Four of these join a cargo drone's legs to the flat underside of its body, and a rental desk must be able to pull a bent leg out with one small tool. Taking the point where the leg's axis meets the underside as datum, the leg is an 18 mm tube running down and outward at 20.5° from vertical, with its foot 154 mm out and 413 down, and riveted to the skid, brace and battery rail that it shares with the other leg of its side; M4 screws come down through the body 13 mm inboard, and 4 mm outboard at 16 mm fore and aft. A hard landing pushes up with 170 N at the foot, in flight the battery and parcel pull with up to 60 N along the leg, mud and rain reach it, and 4,000 are made a year.

The landing load tips the flange about its outboard edge: 170 N × 140 mm = 24 N m. The inboard screw takes most of it, about 700 N. A 6 mm flange gives its M4 thread one and a half diameters, ample in cast aluminium.

The tube goes 28 mm deep into an 18.1 mm bore and stands on a shoulder there, so landings don't rely on the clamp. Only the pull in flight does. The bore is slit on its inboard side and closed by one M3 screw; drawn to 1 kN, this gives roughly 2 × 0.15 × 1,000 = 300 N of friction, five times the need. Loosening that screw frees the leg from the socket, but not from its rivets, so the socket alone doesn't meet the desk's need. A bent leg comes out only with its whole side, once both clamps are loose and the battery cage is unscrewed from the rails, all with the same 2.5 mm key. The desk must therefore stock riveted sides, and the soldered leads of the charge socket, which sits on one of the legs, need a plug.

Die casting gives flange, barrel and slit together. The splay then has to be exact, so the flange is faced and tapped at 20.5° to the bore, and the bore is cut from cast stock. A chamfer leads the tube in.

CAD program (FreeCAD, mm):

```python
"""Leg socket. The origin is the brief's datum; z runs up the leg and x outboard, so the body's underside lies 20.5 degrees askew."""

import FreeCAD as App
import Part
from FreeCAD import Vector
from math import radians, tan

DRAFT = 1  # flange and slit
DIE_DRAFT = 2  # the clamp's ears
LEAD_IN = 0.6  # where a tube enters its socket
LEG_D = 18
SPLAY = 20.5
LEG_SEAT, FITTING_D = LEG_D + 0.1, 23
LEG_TOP = 8
HIP_L = 36
HIP_T = 6
HIP_SCREWS = [(-13, 0), (4, -16), (4, 16)]
PINCH = (-13.5, -30)
Y = Vector(0, 1, 0)
Z = Vector(0, 0, 1)


def slope(angle):
    return tan(radians(angle))


def pin(at, way, d, length, draft=0):
    """A round boss or hole; it narrows by the draft."""
    if draft:
        return Part.makeCone(d / 2, d / 2 - length * slope(draft), length, Vector(*at), way)
    return Part.makeCylinder(d / 2, length, Vector(*at), way)


def pad(x0, x1, z0, z1, height, draft):
    """A rectangle drawn out from the XZ plane, with draft both ways."""
    by = height * slope(draft)
    half = Part.makeWedge(x0, 0, z0, z0 + by, x0 + by, x1, height, z1, z1 - by, x1 - by)
    return half.fuse(half.mirror(Vector(0, 0, 0), Y))


UPRIGHT = App.Placement(Vector(0, 0, 0), App.Rotation(Y, SPLAY)).toMatrix()  # the aircraft's level, seen from a leg


def above(z):
    """The space over a level of the aircraft."""
    return Part.makeBox(80, 80, 30, Vector(-40, -40, z)).transformed(UPRIGHT)


def leg_socket_core():
    """The hollow over the seat, and the slit of the pinch clamp."""
    hollow = Part.makeCone(7, 6.6, 12, Vector(0, 0, -LEG_TOP - 1)).cut(above(-3))
    top = -LEG_TOP - 8
    a, b = 0.8, 0.8 + HIP_L * slope(DRAFT)
    profile = Part.makePolygon([
        Vector(-22, -a, top),
        Vector(-22, a, top),
        Vector(-22, b, top - HIP_L),
        Vector(-22, -b, top - HIP_L),
        Vector(-22, -a, top),
    ])
    slit = Part.Face(profile).extrude(Vector(22, 0, 0))
    return [hollow, slit]


def leg_socket_casting():
    barrel = pin((0, 0, -HIP_L), Z, FITTING_D + 1, HIP_L + 6)
    flange = pad(-19, 14, -HIP_T, 0.8, 21, DRAFT).transformed(UPRIGHT)
    ears = [pin((PINCH[0], 0, PINCH[1]), way, 8.5, 7, DIE_DRAFT) for way in (Y, Y * -1)]
    web = pad(PINCH[0], -7, PINCH[1] - 4, PINCH[1] + 4, 6.5, DIE_DRAFT)
    socket = barrel.multiFuse([flange, web] + ears)
    for tool in leg_socket_core():
        socket = socket.cut(tool)
    return socket


cuts = [
    above(0),
    pin((0, 0, -LEG_TOP), Z * -1, LEG_SEAT, HIP_L),
    pin((0, 0, -HIP_L), Z, LEG_SEAT + 2 * LEAD_IN, 2 * LEAD_IN, 45),
]
for x, y in HIP_SCREWS:
    cuts.append(pin((x, y, 0), Z * -1, 4, HIP_T + 0.1).transformed(UPRIGHT))  # M4
cuts.append(pin((PINCH[0], 0, PINCH[1]), Y * -1, 3.4, 8))
cuts.append(pin((PINCH[0], 0, PINCH[1]), Y, 3, 8))  # M3

socket = leg_socket_casting()
for tool in cuts:
    socket = socket.cut(tool)

result = socket.removeSplitter()
Part.show(result)
```
